The shaft wanted here drives a cutter that breaks up tablets in solvent, at 3,000 to 15,000 rpm and 0.1 N m. It hangs in a sleeve of 316 stainless, 25 mm outside and 19 mm inside, which is held only at its upper end and hangs free for 281 mm. The sleeve doesn't turn, but rises 100 mm with the shaft to let the tablets into the cup below. All heights are from the sleeve's lower end.

| Neighbour | Height, mm |
|---|---|
| Cutter, 4.5 mm hole, seats against the shaft's end | -4 |
| Lip seal for an 8 mm shaft | 0 to 7 |
| Bearing 608, bore 8 | 7 to 14 |
| Bearings 608, bore 8 | 301 to 308, 321 to 328 |
| Clamp coupling, bore 8 | 330 to 354 |
| Motor shaft's end, in the coupling | 343 |

The bore round the shaft is 18 mm at its narrowest. The upper bearings fix the shaft lengthwise; the lowest must be free to float. It must not pass through a critical speed of its own. The lower end stands in solvent. Make 25 a year.

Speed is the hard part. Between bearing centres the span is 294 mm, and for a plain steel shaft on simple supports the first critical speed is (π/2)(d/4)√(E/ρ)/L². At the bearings' 8 mm that gives 10,700 rpm, inside the working range. At 14 mm it gives 18,700 rpm, a quarter above the top speed, and still leaves 2 mm in the 18 mm bore.

So the shaft is 14 mm thick between the bearings and 8 mm at both ends. Steps of 11.5 mm, 2 mm long, form the shoulders, low enough to touch only the inner rings. The upper shoulder seats its bearing. The lower one stays 0.5 mm away from its own, which can float only if its seat is a sliding fit, without retaining compound.

The 18,700 rpm holds only on rigid supports, and the lowest bearing sits in the sleeve's free end. Sleeve and shaft bend together as a cantilever of 281 mm, with I = 12,780 + 1,890 mm⁴ and A = 207 + 154 mm². Even held rigidly at the top, their first critical speed, 0.56√(EI/ρA)/L², is 13,300 rpm at most. So with the sleeve hanging free, the shaft would meet a critical speed at least 1,700 rpm below its top speed. A thicker shaft wouldn't cure that; the sleeve needs a rigid guide 110 mm above its lowered end. It is asked of the designer of the collar over the cup, through whose 28 mm throat the sleeve passes: three acetal pads, 10 mm high and 10 mm wide, bored together 0.05 mm wider than the sleeve, with gaps for the solvent that washes down. Any guide under 100 mm would lose the sleeve as it rises.

The pads need at least 20,000 N/mm behind them. An acetal collar on the deck of 1.5 mm sheet would give them 1,000 N/mm at best, even screwed down. So the collar is asked for in metal, with a flange screwed to an 8 mm steel plate that spans the case under the deck. Its screws are tightened with the sleeve lowered and the collar pulled towards one of the pads with 30 N. The other two then press on the sleeve, which would still hang free within the play if it were centred. The sleeve's designer is asked to leave the lowest 120 mm ground and unpainted, where the pads run.

With the guide, its own give included, the sleeve's foot has a stiffness of 1,760 N/mm. It carries 0.21 kg, with a third of the shaft, the bearing, the seal and the cutter, which gives 27,600 rpm. Together with the shaft's own 18,700 rpm, 1/√(1/27,600² + 1/18,700²) leaves at least 15,400 rpm. Without it, 333 N/mm and 0.25 kg give 11,000 rpm, and the same sum 9,500 rpm. The motor must then be limited to 8,000 rpm, and the 15,000 rpm asked for isn't met. Both sums take the sleeve's top as rigid, so a slow run-up on the finished head must still show where the critical speed lies.

It is turned from 316 stainless, since the end stands in solvent. At 15,000 rpm the seal's lip rubs at 6.3 m/s, which calls for a surface of about 55 HRC, and 316 can't be hardened to that by heat. On bare 316 the lip would wear a groove and leak. So the lower 8 mm end is turned to 7.9 mm and hard-chromed, which is harder than 55 HRC. It is then plunge-ground to the bearing's sliding fit over its whole length, since the bearing must pass the lip's place to reach its seat. About 0.05 mm of chrome stays on. Hydrochloric acid strips chrome, so a solvent that contains it calls for another hard coat. The length of 345 mm stops 2 mm short of the motor's shaft. An M4 thread, 10 mm deep, in the lower end takes the cutter's screw.

The model, in build123d:

```python
"""Spindle. Thick between its bearings, to raise its first critical speed. z = 0 is its lower end, 4 mm below the sleeve's.
SPINDLE_BEARING_ZS, SPINDLE_TOP and SLEEVE_TOP count from a level 316 mm above the sleeve's lower end.
The lower 8 mm end is drawn at its size after hard chrome and grinding."""

from build123d import *

UP = (0, 0, 1)
DOWN = (0, 0, -1)
REAR = (0, 1, 0)
RIGHT = (1, 0, 0)
PITCH = {3: 0.5, 4: 0.7, 5: 0.8, 6: 1, 8: 1.25}
SPINDLE_BEARING_ZS = (-15, 5)
SPINDLE_TOP = 25
SLEEVE_TOP = -19
SLEEVE_L = 297
SPINDLE_D = 8
SPINDLE_BODY = 14
SPINDLE_L = 345
RACE_W = 7
BASE = (Align.CENTER, Align.CENTER, Align.MIN)


def facing(point, way, x=None):
    """A place at point whose z axis looks along way."""
    return Plane(point, x or (REAR if abs(way[0]) > 0.999 or way[0] and way[2] else RIGHT if way[0] == 0 else UP), way).location


def bosses(d, points, height, way=UP, mode=Mode.ADD):
    with Locations(*[facing(p, way) for p in points]):
        Cylinder(d / 2, height, align=BASE, mode=mode)


def drilled(d, points, depth, way=DOWN):
    bosses(d, points, depth, way, Mode.SUBTRACT)


def tapped(d, points, depth, way=DOWN, pitch=None):
    """Blind threads, with the core hole two pitches deeper."""
    pitch = pitch or PITCH[d]
    drilled(d, points, depth, way)
    drilled(d - pitch, points, depth + 2 * pitch, way)


def outline(points, plane=Plane.XY):
    """A polygon; a third number rounds that corner."""
    with BuildSketch(plane) as sketch:
        Polygon(*[p[:2] for p in points], align=None)
        for p in points:
            if len(p) > 2:
                fillet(sketch.vertices().sort_by_distance(p[:2])[0], p[2])
    return sketch.sketch


def stepped(z, outside, inside=(), edge=0.5):
    """Half the section of a turned piece from z upward. Steps are (diameter, up to z); outer corners and both mouths are chamfered."""
    def steps(rows):
        tops = [z, *(top for _, top in rows)]
        return [Vector(d / 2, h) for (d, top), low in zip(rows, tops) for h in (low, top)]
    top = outside[-1][1]
    ring = steps(outside) + steps(inside or [(0, top)])[::-1]
    points = []
    for k, p in enumerate(ring):
        a, b = ring[k - 1] - p, ring[(k + 1) % len(ring)] - p
        cut = min(edge, a.length / 3, b.length / 3)
        if cut and p.X > 0 and b.cross(a).Z > 0 and (k < 2 * len(outside) or p.Y in (z, top)):
            points += [p + a.normalized() * cut, p + b.normalized() * cut]
        else:
            points.append(p)
    return outline([(p.X, p.Y) for p in points], Plane.XZ)


SLEEVE_FOOT = SLEEVE_TOP - SLEEVE_L
SPINDLE_FOOT = SPINDLE_TOP - SPINDLE_L
SPINDLE_SHOULDERS = (SLEEVE_FOOT + 2 * RACE_W + 0.5 - SPINDLE_FOOT, SPINDLE_BEARING_ZS[0] - SPINDLE_FOOT)

with BuildPart() as part:
    low, high = SPINDLE_SHOULDERS
    revolve(stepped(0, [(SPINDLE_D, low), (11.5, low + 2), (SPINDLE_BODY, high - 2), (11.5, high), (SPINDLE_D, SPINDLE_L)]))
    tapped(4, [(0, 0, 0)], 10, UP)

result = part.part
```
